A cable-chain tray stands above a robot's carriage and reaches out behind it; this bracket carries the tray's right half, and a second one the left. The datum is the centreline of a 126 mm wide cable notch in the carriage's rear edge, at the carriage's top face. The carriage ends 110 mm to the right of that line. It has two M8 threads 93 mm to the right, 77 and 18 mm ahead of the rear edge. The tray's underside lies 166 mm up, with M6 screws 35 mm to the right, 65 mm ahead of the edge and 265 mm behind it. Cables rise through the notch. In a crash the tray pushes sideways with 0.7 kN on each bracket. We build 100 robots a year.

The notch must stay free, yet the tray sits above it. So the bracket is a Z: the foot turns outward onto the carriage, the web stands just beside the notch, and the ledge turns inward under the tray. The foot is 36 mm wide and ends 4 mm inside the carriage's edge.

Only the front 95 mm stands on the carriage, so that is the weak length. With no help from the tray, 0.7 kN at 160 mm gives 112 Nm, and 6.35 mm sheet sees 175 MPa there. S235 holds that.

Behind the carriage the web tapers from half height to 32 mm at the tip, following the falling load, while the ledge runs the full 390 mm. The ledge is thick enough for M6 threads, so the tray needs no loose nuts.

The blank is laser cut and folded twice.

The part in build123d (millimetres):

```python
"""Outer tray bracket, the right one. x = 0 is the notch's centreline and z = 0 the carriage's top face;
y runs backward, and the carriage's rear edge lies at y = 485."""

from collections import Counter
from itertools import pairwise, product as every
from types import SimpleNamespace as Sizes
from build123d import *

UP = (0, 0, 1)
RIGHT = (1, 0, 0)
BACK = (0, 1, 0)
HANGING = (Align.CENTER, Align.CENTER, Align.MAX)


def both(size, about=0):
    return about - size, about + size


def spots(way, xs, ys, zs):
    """A grid of screw seats that look along way."""
    lists = [v if isinstance(v, (list, tuple)) else [v] for v in (xs, ys, zs)]
    return [Plane(point, z_dir=way).location for point in every(*lists)]


def at(where, pattern):
    """A pattern of seats, laid at one place or several."""
    return [place * spot for place in (where if isinstance(where, list) else [where]) for spot in pattern]


def seen_from(owner, seats):
    return at(owner.inverse(), seats)


def raised(seats, height):
    return [seat * Pos(0, 0, height) for seat in seats]


CLEARANCE = {3: 3.4, 4: 4.5, 5: 5.5, 6: 6.6, 8: 9, 10: 11, 12: 13.5, 16: 17.5, 20: 22}
COUNTERBORE = {6: 11, 8: 15, 10: 18, 12: 20, 16: 26}
EASE = 0.25
THIN, LIGHT, MEDIUM, HEAVY, STOUT, THICK = 1.9, 2.28, 3.04, 4.76, 6.35, 9.53
BEND = {THIN: 2.5, LIGHT: 2.5, MEDIUM: 4, HEAVY: 6, STOUT: 8, THICK: 16}
ARM_X = -1975
BEAM_UNDERSIDE = 1750
BEAM_H = 304.8
BEAM_TOP = BEAM_UNDERSIDE + BEAM_H
GUIDE_35 = Sizes(rail_w=34, rail_h=29, pitch=80, screw=8, sunk=12, height=48, width=100, body=80, length=112, gap=7.5, flange=18, across=82, along=62, bolt=10)
DATUM_H = 3  # the carriage's guide blocks are let into its underside this deep
RAIL_SEAT_H = 21
A1_RAIL_Z = BEAM_TOP + RAIL_SEAT_H
CARRIAGE_T = 36
CARRIAGE_TOP = A1_RAIL_Z + GUIDE_35.height + CARRIAGE_T - DATUM_H
CARRIAGE = Pos(ARM_X, 0, CARRIAGE_TOP)
TRAY_FLOOR = 2326
TRAY_X = 220
TRAY = Pos(ARM_X + TRAY_X, 0, TRAY_FLOOR)
TRESTLE_W, TRESTLE_FOOT, TRESTLE_LEDGE, TRESTLE_Y, TRESTLE_KNEE, TRESTLE_TIP = 140, 36, 48, (390, 780), 485, 32
TRESTLE_H = TRAY_FLOOR - MEDIUM - CARRIAGE_TOP
TRESTLE = CARRIAGE * Pos(TRAY_X, 0, 0)
TRESTLE_BOLTS = spots(UP, both(TRESTLE_W / 2 + 23), (408, 467), 0)
TRAY_BOLTS = spots(UP, both(35), (420, 750), -MEDIUM)


def drill(seats, d, depth):
    """Holes that go down from the seats."""
    with Locations(*seats):
        Cylinder(d / 2, depth, align=HANGING, mode=Mode.SUBTRACT)


def clear(seats, d, grip, sunk=0):
    """Clearance holes that rise from the seats, with a counterbore above the grip."""
    drill(raised(seats, grip), CLEARANCE[d], grip)
    if sunk:
        drill(raised(seats, grip + sunk), COUNTERBORE[d], sunk)


def folded(line, t):
    """Section of a bent sheet that lies to the left of the line."""
    r, points = BEND[t], [Vector(p) for p in line]
    ways = [(b - a).normalized() for a, b in pairwise(points)]
    sides = [Vector(-w.Y, w.X) for w in ways]
    left = [points[0] + sides[0] * t, *(p + (n + m) * (t / (1 + n.dot(m))) for p, n, m in zip(points[1:], sides, sides[1:])), points[-1] + sides[-1] * t]
    with BuildSketch() as section:
        Polygon(*points, *left[::-1], align=None)
        for p, q, a, b in zip(points[1:], left[1:], ways, ways[1:]):
            inside, outside = (q, p) if a.cross(b).Z > 0 else (p, q)
            fillet(section.vertices().sort_by_distance(outside)[0], r + t)
            fillet(section.vertices().sort_by_distance(inside)[0], r)
    return section.sketch


def outline(*corners):
    return Face(Wire.make_polygon(corners))


def along_x(sketch, xs, mode=Mode.ADD):
    """Extrudes a sketch in (y, z)."""
    extrude(Plane.YZ.offset(xs[0]) * sketch, xs[1] - xs[0], dir=RIGHT, mode=mode)


def along_y(sketch, ys, mode=Mode.ADD):
    """Extrudes a sketch in (x, z)."""
    extrude(Plane.XZ.offset(-ys[0]) * sketch, ys[1] - ys[0], dir=BACK, mode=mode)


def ease_sheet(sheet, t, size):
    """Breaks the outline's edges on both skins of a folded sheet."""
    skins = [face for face in sheet.faces() if 2 * face.area > t * face.outer_wire().length]
    shared = Counter(edge for face in skins for edge in face.outer_wire().edges())
    if size:
        chamfer([edge for edge, count in shared.items() if count == 1], size)


ease = EASE

t, w, front = STOUT, TRESTLE_W / 2, TRESTLE_Y[0]
with BuildPart() as bracket:
    along_y(folded([(w + TRESTLE_FOOT, t), (w, t), (w, TRESTLE_H), (w - TRESTLE_LEDGE, TRESTLE_H)], t), TRESTLE_Y)
    along_x(outline((front, 0), (TRESTLE_KNEE, 0), (TRESTLE_KNEE, TRESTLE_H / 2), (TRESTLE_Y[1], TRESTLE_H - TRESTLE_TIP), (TRESTLE_Y[1], TRESTLE_H), (front, TRESTLE_H)), both(w + TRESTLE_FOOT), Mode.INTERSECT)
    clear(TRESTLE_BOLTS, 8, t)
    drill(seen_from(TRESTLE, at(TRAY, TRAY_BOLTS)), 6, t)
    ease_sheet(bracket, t, ease)

result = bracket.part
```
